This piece closes the top of a drive pod on a quadcopter arm and lets cooling air in to the motor. Datum: the rotor axis and the tops of four posts.

The posts have 1.6 mm holes, 15.7 mm from the axis, at 38 and 108 degrees either side of outward. The round gear housing below is 18.3 mm in radius and ends at -4.1 mm. It stands on a pod of 21 mm radius, whose top is at -9.8 mm. Inboard, the arm is a roof: its ridge rises from -6.5 mm at the axis to 0 at 80 mm inboard, and its flanks fall to -10 mm.

A 7.2 mm hub turns on the axis at up to 5,500 rpm. The underside of the propeller's hub is at +14.7 mm; its blades dip to about +13.5 mm, some 28 mm from the axis. The motor sits 18.25 mm inboard, its shaft ending at -2.3 mm, and loses about 7 W. Outdoor use, dry; 80,000 a year.

The cover must span a round pod and a sloping arm, clear a turning hub and breathe. I mould it in ABS with a 1 mm skin, as a dome with a cowl that runs 42 mm inboard over the motor. Its lower edge is cut to the arm's own roof shape with 0.1 mm of clearance, so it sits down without a visible gap.

The dome's top is at +13.7 mm, 1 mm under the propeller's hub. Where the blades dip, the dome has fallen away and leaves more. A 9.6 mm hole leaves 1.2 mm round the hub.

Four open pockets bring the screws down to the posts. Their floors are 1 mm thick and lie straight on the post tops, so tightening does not bend the dome.

Three upright slots on each flank, 2 mm wide, lie 17 to 26 mm inboard, over the motor. They run upward through the sloping skin, so the mould shuts them off without slides.

The part in build123d (millimetres):

```python
"""Pod cover, drawn in its place on the craft: the rotor's axis is at x = 176.8 (ROTOR_U) and the post tops are at z = 154.3.

u runs outward along the arm (+x) from the craft's centre, v across it (y); z is height over the floor.
"""

from functools import cache
from math import cos, radians, sin, sqrt, tan
from build123d import *

ROTOR_SPACING = 250
ROTOR_U = ROTOR_SPACING / sqrt(2)
WALL = 1.2
SKIN = 1.0  # this cover and the arm
CORNER_R, ROOT_R = WALL / 2, 0.4  # in the corners between walls, and at the roots of ribs and bosses
DRAFT = 1.0
CLEAR_D = 2.3
NOTCH, ARM_TAPER = 55, 0.148
SEAM = 140
BAND_TOP = 144.3
CROWN = 157
RIDGE = [(0, 37, CROWN), (33, 24.8, CROWN), (97, 1, 154.3), (ROTOR_U, 1, 147.8)]  # u, half width, height
POD_R, NOSE_U, NOSE_R, POD_TOP = 21, 183.5, 19.5, 144.5
DOME = [(143, 20.1, 124.5, 7), (148, 19.9, 130.3, 6.8), (153, 19.4, 136.7, 6.5), (158, 18.3, 144.5, 6),
        (162.5, 16.1, 153, 5.5), (166, 12.7, 160.3, 5.2), (168, 8.8, 165.3, 5)]  # z, radius, tail's end, tail's radius
POCKET_ANGLES, POCKET_R, POCKET_W, POCKET_Z, POCKET_BACK = (38, -38, 108, -108), 15.7, 10.5, 155.3, 13.2
COWL_SLOTS, COWL_SLOT_W, COWL_SLOT_Z = [(150.5, 4.5), (155, 6), (159.5, 7.5)], 2, 153.5  # u, inner v
GEAR_HUB_D = 7.6
HUB_Z = 169


def slope(angle):
    return tan(radians(angle))


def both_sides(*spots):
    return [(u, side * v) for u, v in spots for side in (1, -1)]


def round_rotor(radius, angles):
    return [(ROTOR_U + radius * cos(radians(a)), radius * sin(radians(a))) for a in angles]


def half_width(u):
    corner = NOTCH / sqrt(2)
    return corner - ARM_TAPER * (u - corner)


def peg(d, z0, z1, spots=((0, 0),), draft=DRAFT, mode=Mode.ADD):
    """Round bosses or cored holes: d across at z0, narrowing by the draft toward z1."""
    height = abs(z1 - z0)
    radii = (d / 2, d / 2 - height * slope(draft))[::1 if z1 > z0 else -1]
    with Locations(*[(x, y, (z0 + z1) / 2) for x, y in spots]):
        Cone(*radii, height, mode=mode) if draft else Cylinder(d / 2, height, mode=mode)


def bore(d, z0, z1, spots=((0, 0),)):
    peg(d, z0, z1, spots, 0, Mode.SUBTRACT)


def block(length, width, z0, z1, spots=((0, 0),), draft=DRAFT, corner=0, mode=Mode.ADD):
    """Ribs, pads or pockets: length by width at z0, narrowing by the draft toward z1."""
    with BuildPart() as one:
        for z, less in ((z0, 0), (z1, 2 * abs(z1 - z0) * slope(draft))):
            with BuildSketch(Plane.XY.offset(z)):
                RectangleRounded(length - less, width - less, corner - less / 2) if corner else Rectangle(length - less, width - less)
        loft(ruled=True)
    with Locations(*spots):
        add(one.part, mode=mode)


def edges_at(part, z):
    """The level edges at the height z."""
    return part.edges().filter_by(lambda edge: all(abs((edge @ along).Z - z) < 1e-4 for along in (0, 0.4, 0.7)))


def egg(u0, r0, u1, r1, z):
    """Two circles on the arm's axis and their tangents."""
    lean = (r0 - r1) / (u1 - u0)
    a, b = [(u + r * lean, r * sqrt(1 - lean ** 2)) for u, r in ((u0, r0), (u1, r1))]
    with BuildSketch(Plane.XY.offset(z)) as outline:
        with BuildLine():
            ThreePointArc(a, (u0 - r0, 0), (a[0], -a[1]))
            Line((a[0], -a[1]), (b[0], -b[1]))
            ThreePointArc((b[0], -b[1]), (u1 + r1, 0), b)
            Line(b, a)
        make_face()
    return outline.sketch


def arm_section(points, u, corner):
    with BuildSketch(Plane.YZ.offset(u)) as section:
        Polygon(*points, *[(-v, z) for v, z in points[::-1]], align=None)
        if corner:
            fillet(section.vertices().sort_by(Axis.Y)[2:], corner)
    return section.sketch


def drum(d, z0, z1, u, draft, corner):
    """A round of a pod, on the arm's axis; corner rounds its top."""
    with BuildPart() as one:
        peg(d, z0, z1, [(u, 0)], draft)
        if corner:
            fillet(edges_at(one, z1), corner)
    return one.part


@cache
def upper_arm(inset=0):
    """The faceted top of one arm, from the seam up; with an inset, the room inside it, which is rounded and leaves the crown thicker."""
    low, corner = SEAM - 4 * bool(inset), CORNER_R * bool(inset)
    with BuildPart() as arm:
        loft([arm_section([(half_width(u) - inset + (SEAM - low) * slope(2), low),
                           (half_width(u) - inset - (BAND_TOP - 0.8 * inset - SEAM) * slope(2), BAND_TOP - 0.8 * inset),
                           (crown - 0.3 * inset, top - inset * (WALL / SKIN if top == CROWN else 1))], u, corner) for u, crown, top in RIDGE], ruled=True)
        for u, r in ((ROTOR_U, POD_R), (NOSE_U, NOSE_R)):
            add(drum(2 * (r - inset + (SEAM - low) * slope(2)), low, POD_TOP - inset, u, 2, corner))
    return arm.part


@cache
def dome_form(inset=0):
    with BuildPart() as dome:
        loft([egg(tail + r + inset * (1 - rise), r - 0.7 * inset, ROTOR_U, radius - inset * (1 - 0.7 * rise ** 3), z - inset * rise)
              for k, (z, radius, tail, r) in enumerate(DOME) for rise in [k / (len(DOME) - 1)]])
    return dome.part


def screw_pockets(grown=0):
    """Cuts the four pockets of the dome; grown, with their walls."""
    with BuildPart() as one:
        block(12, POCKET_W + 2 * grown, POCKET_Z - grown, HUB_Z, [(6 - grown, 0)], -DRAFT, 1.5 + grown)
        fillet(edges_at(one, POCKET_Z - grown), ROOT_R + grown / 2)
    with Locations((ROTOR_U, 0)), Locations(*[Rot(0, 0, a) * Pos(POCKET_BACK, 0) for a in POCKET_ANGLES]):
        add(one.part, mode=Mode.SUBTRACT)


@cache
def dome_room(inset):
    with BuildPart() as room:
        add(dome_form(inset))
        screw_pockets(inset)
        fillet(room.edges(Select.NEW), SKIN / 2)
    return room.part


with BuildPart() as cover:
    add(dome_form())
    add(dome_room(SKIN), mode=Mode.SUBTRACT)
    add(upper_arm().moved(Pos(0, 0, 0.1)), mode=Mode.SUBTRACT)
    screw_pockets()
    block(COWL_SLOT_W, 14, COWL_SLOT_Z, HUB_Z, both_sides(*[(u, v + 7) for u, v in COWL_SLOTS]), -DRAFT, 0.8, Mode.SUBTRACT)
    bore(CLEAR_D, POCKET_Z - 2, POCKET_Z, round_rotor(POCKET_R, POCKET_ANGLES))
    bore(GEAR_HUB_D + 2, HUB_Z - 4, HUB_Z, [(ROTOR_U, 0)])

result = cover.part
```
